- Load-bearing heart of the corner joint between two swinging links of an arm support.
- Datum: midway between the two vertical pins, at mid-height; x toward one pin, y toward the back. Pins at x = ±43, y = 0.
- Each link end is 24 mm deep and sweeps a 15.8 mm radius about its pin, entering from the front.
- Pins and their caps: 14 mm shanks, 90° heads 15.2 mm across, to lie below the surface.
- Plastic covers seat at z = ±17.2, with M5 screws at (19, 17) above and (-19, 17) below. Round its screw each cover has a 90° cone, 11.6 mm across at the seat, that sinks 1.8 mm into this part. The covers leave 9.8 mm radius round each pin, y above 16.2 at the middle, and y up to about 23 at full height.
- Moment 33 N·m from any side; 73 N·m for an instant.
- 800 a year.

The covers fix the height at 34.4 mm. I mill a fork at each end, 25 mm high for the 24 mm link, which leaves 0.5 mm above and below and two ears of 4.7 mm. The forks run back to y = 17, so the link's 15.8 mm sweep clears by 1.2 mm. Their 4.5 mm corners suit a cutter that enters from the front.

At 33 N·m each ear takes 33 / 0.0297 = 1.1 kN, about 21 MPa on the land left in its 14 mm bore. 6061-T6 carries that easily, and the bores are countersunk to 16 mm for the heads.

Between the forks the narrowest section is the bridge at the middle, 6.3 × 34.4 mm between the covers' hollow and back. A twist of 33 N·m gives about 82 MPa of shear. The 73 N·m blow would give about 180 MPa, over the alloy's 160 or so at first yield, so samples must be checked for lasting twist.

The model, in build123d:

```python
"""Block core."""

import math
from functools import cache
from build123d import *

TAP_DEPTH = 13
KNUCKLE_D = 14
KNUCKLE_SINK = 16
SHELL_WALL = 1.8
DIMPLE_D = 11.6
CORE_EDGE = 0.8
BLOCK_SPAN, BLOCK_H, BLOCK_EAR, BLOCK_CORNER, BLOCK_BACK, BLOCK_THROAT = 86, 19, 12.5, (57.5, 21), 30.5, 13.5
BLOCK_CORNER_R = 4
BLOCK_SCREW = (19, 17)
FORK_H = 12.5
FORK_X = 25
FORK_DEPTH = 17
FORK_R = 4.5
BLOCK_CORE_INSET, BLOCK_CORE_BACK, BLOCK_CORE_R = 3.2, 23, 2
BLOCK_CORE_H = BLOCK_H - SHELL_WALL


def polar(radius, angle, centre=(0, 0)):
    return centre[0] + radius * math.cos(math.radians(angle)), centre[1] + radius * math.sin(math.radians(angle))


BLOCK_AXES = [(-BLOCK_SPAN / 2, 0), (BLOCK_SPAN / 2, 0)]


@cache
def block_outline(inset=0):
    """A bowed back, two round ears and a hollow throat."""
    half, (cx, cy) = BLOCK_SPAN / 2, BLOCK_CORNER
    throat_r = (half ** 2 + BLOCK_THROAT ** 2 - BLOCK_EAR ** 2) / (2 * (BLOCK_EAR + BLOCK_THROAT))
    inner = polar(BLOCK_EAR, math.degrees(math.atan2(BLOCK_THROAT - throat_r, -half)), (half, 0))
    outer = polar(BLOCK_EAR, math.degrees(math.atan2(cy, cx - half) - math.acos(BLOCK_EAR / math.hypot(cx - half, cy))), (half, 0))
    with BuildSketch() as outline:
        with BuildLine():
            ThreePointArc((-cx, cy), (0, BLOCK_BACK), (cx, cy))
            ThreePointArc((-inner[0], inner[1]), (0, BLOCK_THROAT), inner)
            for side in (1, -1):
                Line((side * cx, cy), (side * outer[0], outer[1]))
                ThreePointArc((side * outer[0], outer[1]), (side * half, -BLOCK_EAR), (side * inner[0], inner[1]))
        make_face()
        fillet(outline.vertices().group_by(Axis.Y)[-1], BLOCK_CORNER_R)
        if inset:
            offset(amount=-inset)
    return outline.sketch


def block_core_outline():
    with BuildSketch() as outline:
        add(block_outline(BLOCK_CORE_INSET + BLOCK_CORE_R))
        split(bisect_by=Plane.XZ.offset(BLOCK_CORE_R - BLOCK_CORE_BACK))
        offset(amount=BLOCK_CORE_R)
    return outline.sketch


with BuildPart() as core:
    extrude(block_core_outline(), BLOCK_CORE_H, both=True)
    chamfer(core.edges().group_by(Axis.Z)[0] + core.edges().group_by(Axis.Z)[-1], CORE_EDGE)
    for side in (Location(), Rot(0, 180, 0)):
        with Locations(*[side * Pos(*axis, BLOCK_CORE_H) for axis in BLOCK_AXES]):
            CounterSinkHole(KNUCKLE_D / 2, KNUCKLE_SINK / 2, counter_sink_angle=90)
        with Locations(side * Pos(*BLOCK_SCREW, BLOCK_CORE_H)):
            CounterSinkHole(2.5, DIMPLE_D / 2, TAP_DEPTH, 90)  # M5
    with BuildSketch(Plane.XZ.offset(-FORK_DEPTH)):
        with Locations((FORK_X + BLOCK_SPAN / 4, 0), (-FORK_X - BLOCK_SPAN / 4, 0)):
            RectangleRounded(BLOCK_SPAN / 2, 2 * FORK_H, FORK_R)
    extrude(amount=FORK_DEPTH + BLOCK_EAR, mode=Mode.SUBTRACT)

result = core.part
```
